460,000 a year: this is the hinge of a construction kit, and most moving joints of a walking robot turn on it. It holds two plastic rods face to face and lets both turn. A child pushes it in, and must be able to pull the rods apart again.

Measure from the plane where the rods meet. On each side the hole is 7.8 mm in diameter to a depth of 3.8 mm, 6.7 mm from there to 6.2, and 7.8 again up to the far face at 9.9 mm. Other parts sweep past that face with a fraction of a millimetre to spare, so nothing may stick out.

The joint swings slowly and dry. If a leg jams, the rods pull across the pin with 33 N.

The narrow land in each hole is what a pin can catch behind. I use a hollow pin with both ends split. Its barbs measure 7.4 mm across and close to pass the 6.7 mm land, 0.35 mm on each side; the 1.5 mm slit leaves room for that. Their inner flanks are ramped, so a firm pull closes them again. Acetal suits it, being springy and slippery, but the pull that it asks of a child and its life over many insertions need a test.

The shank is 6.45 mm, which leaves 0.25 mm of play in the land. A 7.55 mm collar, 6 mm long, fills the wide mouths where the rods meet. The slits stop short of that plane, so the full ring carries the load there. Two places in each split half are about equally weak: just beyond the collar, 1.4 mm from the land's middle, with a section modulus of about 2.1 mm³, and near the slit's end inside the collar, 3.4 mm from the land's middle, with about 4.9 mm³. When the pull runs square to the slit, the land bears on one half alone, and the slit keeps the other from helping: 33 × 1.4 / 2.1 = 22 MPa and 33 × 3.4 / 4.9 = 23 MPa. That is about a third of the yield stress of acetal, some 65 MPa, so it bears this.

At 18.4 mm long, the pin ends 0.7 mm inside each far face, which allows for some float. The collar's length sets how far that float can go. With a collar of 4.6 mm, the second rod, pushed on, could drive the pin 1.1 mm deeper into the first before the collar met the land. The pin would then stand 0.4 mm out of the far face, with the second pair of barbs still up to 0.4 mm short of catching. At 6 mm the collar stops the pin after 0.4 mm, with its end still 0.3 mm inside the hole and both pairs of barbs caught. It also stiffens the barbs somewhat, which adds to the pull that the test must judge. Both ends are alike, so a child cannot put it in the wrong way round.

The part in build123d (millimetres):

```python
"""Joint pin. A pin with two split ends, on which two rods turn. Wherever it floats, its ends stay inside their holes."""

from build123d import *

PITCH = 10
HALF = PITCH / 2
LAND_L = 2.4
JOINT_L, JOINT_SHANK, JOINT_COLLAR, JOINT_BARB, JOINT_BARB_W, JOINT_RAMP = 18.4, 6.45, 7.55, 7.4, 6.6, 0.7
JOINT_BORE, JOINT_SLIT, JOINT_SLIT_L, JOINT_COLLAR_L = 4.6, 1.5, 8, 6  # the collar meets a land before the pin's end leaves its hole


def turned(profile):
    """A solid of revolution about z, from (radius, z) corners."""
    with BuildPart() as solid:
        with BuildSketch(Plane.XZ):
            Polygon(*profile, align=None)
        revolve(axis=Axis.Z)
    return solid.part


def pin_barbs():
    """The oval barbs on the lower end of a split pin. They close to pass the land of a hole, and are ramped to come out again."""
    start, end, r = HALF + LAND_L / 2, JOINT_L / 2, JOINT_BARB_W / 2
    with BuildPart() as barbs:
        with GridLocations(JOINT_BARB - JOINT_BARB_W, 0, 2, 1):
            add(turned([(0, 0.1 - end), (r - 0.5, 0.1 - end), (r, 2 - end), (r, -start - JOINT_RAMP), (r - 0.5, -start), (0, -start)]))
    return barbs.part


def pin_slit():
    """The slit in the lower end of a split pin."""
    with BuildPart() as slit:
        with BuildSketch(Plane.XZ):
            with Locations((0, -JOINT_L / 2)):
                SlotOverall(2 * JOINT_SLIT_L, JOINT_SLIT, rotation=90)
        extrude(amount=HALF, both=True)
    return slit.part


end, collar, ends = JOINT_L / 2, JOINT_COLLAR_L / 2, (Rotation(0, 0, 0), Rotation(180, 0, 0))
half = [(JOINT_COLLAR / 2, collar), (JOINT_SHANK / 2, collar + 0.6), (JOINT_SHANK / 2, end), (0, end)]
with BuildPart() as pin:
    with BuildSketch(Plane.XZ):
        Polygon(*[(x, -z) for x, z in half[::-1]], *half, align=None)
    revolve(axis=Axis.Z)
    with Locations(*ends):
        add(pin_barbs())
    add(turned([(0, -end), (JOINT_BORE / 2 + 0.1, -end), (JOINT_BORE / 2, 0), (JOINT_BORE / 2 + 0.1, end), (0, end)]), mode=Mode.SUBTRACT)
    with Locations(*ends):
        add(pin_slit(), mode=Mode.SUBTRACT)

result = pin.part
```
